2,000 a year of a small fixed pivot, four to each robot hand.

It crosses a housing with two cheeks, whose outer faces are 10 mm apart and inner faces 6.4 mm. Take the near outer face as datum. Between the cheeks a lever turns on the pin with two eyes, each 1 mm wide and reamed to 2.00 mm, their centres 5.1 mm apart. A loose bronze bush, also bored 2.00 mm, sits between them. The lever pushes across the pin with up to 105 N and swings about 80 degrees at every grip, a million times.

The far cheek has a 2.00 mm hole. The near cheek can be bored to suit you, up to 3.5 mm. The pin goes in from the near side only, through lever and bush, and has to stay put. A finger's ears sweep past both outer faces with 0.15 mm to spare, so nothing may stand out. Greased, indoors.

Strength is no issue: half the load, 52 N, acts about 0.65 mm from a cheek and bends a 1.97 mm pin to some 45 MPa. Wear decides. The pin is turned from stainless steel 420, hardened to 50 HRC and ground.

The shank is 1.97 mm, so it slides through the eyes, the bush and the far hole with 0.03 mm of play. Only a short neck under the head holds it. That neck is 2.22 mm across, for a near hole reamed to 2.20 mm. Being thicker than the shank, it starts to press only in the last millimetre or so of travel, and nothing is forced through the lever.

The head, 2.7 mm across and 0.5 mm high, sits in a counterbore and stops the pin at its depth. Overall it is 9.9 mm long in a 10 mm housing, so neither end stands out. The far end is tapered to find its hole. The head has a small centre mark.

The part in build123d (millimetres):

```python
"""Headed pin, along z. The underside of its head is z = 0, so the housing's near outer face, the datum, lies at z = 0.5; the far end points toward -z."""

import math
from build123d import *

PIN = 2
PLAY = 0.03
LEAD_IN = 0.3
PRESS = 0.02
PIN_HEAD, PIN_MARK, PIN_NECK, PIN_SHANK = (2.7, 0.5), 0.8, (2.2, 1.25), 9.4  # head (across, high); centre mark; neck (its hole, its length); all that lies under the head. Only the neck is pressed in


def outline(corners):
    """A face through corners (u, v) or (u, v, radius)."""
    edges, ends = [], []
    for a, b, c in zip(corners[-1:] + corners[:-1], corners, corners[1:] + corners[:1]):
        p = Vector(b[:2])
        if len(b) < 3 or not b[2]:
            ends.append((p, p))
            continue
        back, on = (Vector(a[:2]) - p).normalized(), (Vector(c[:2]) - p).normalized()
        half = math.acos(back.dot(on)) / 2
        ends.append((p + back * (b[2] / math.tan(half)), p + on * (b[2] / math.tan(half))))
        edges.append(Edge.make_three_point_arc(ends[-1][0], p + (back + on).normalized() * (b[2] / math.sin(half) - b[2]), ends[-1][1]))
    edges += [Edge.make_line(a[1], b[0]) for a, b in zip(ends, ends[1:] + ends[:1]) if (a[1] - b[0]).length > 1e-6]
    return Face(Wire(edges))


def turned_about_z(profile):
    """A solid of revolution through corners (radius, z)."""
    return Solid.revolve(Plane.XZ * outline(profile), 360, Axis.Z)


def lead_end(d, z, side):
    """Corners (radius, z) of a pin's end at that z, which tapers toward -z (-1) or +z (1)."""
    return [(d / 2 - LEAD_IN / 2, z), (d / 2, z - side * LEAD_IN)][::-side]


def headed_pin_profile():
    (head, high), (neck, long), d = PIN_HEAD, PIN_NECK, PIN - PLAY
    return [*lead_end(d, -PIN_SHANK, -1), (d / 2, -long), ((neck + PRESS) / 2, 0.2 - long), ((neck + PRESS) / 2, 0), (head / 2, 0), (head / 2, high)]


high = PIN_HEAD[1]
with BuildPart() as part:
    add(turned_about_z([(0, -PIN_SHANK), *headed_pin_profile(), (PIN_MARK / 2, high), (0, high - PIN_MARK / 2)]))

result = part.part
```
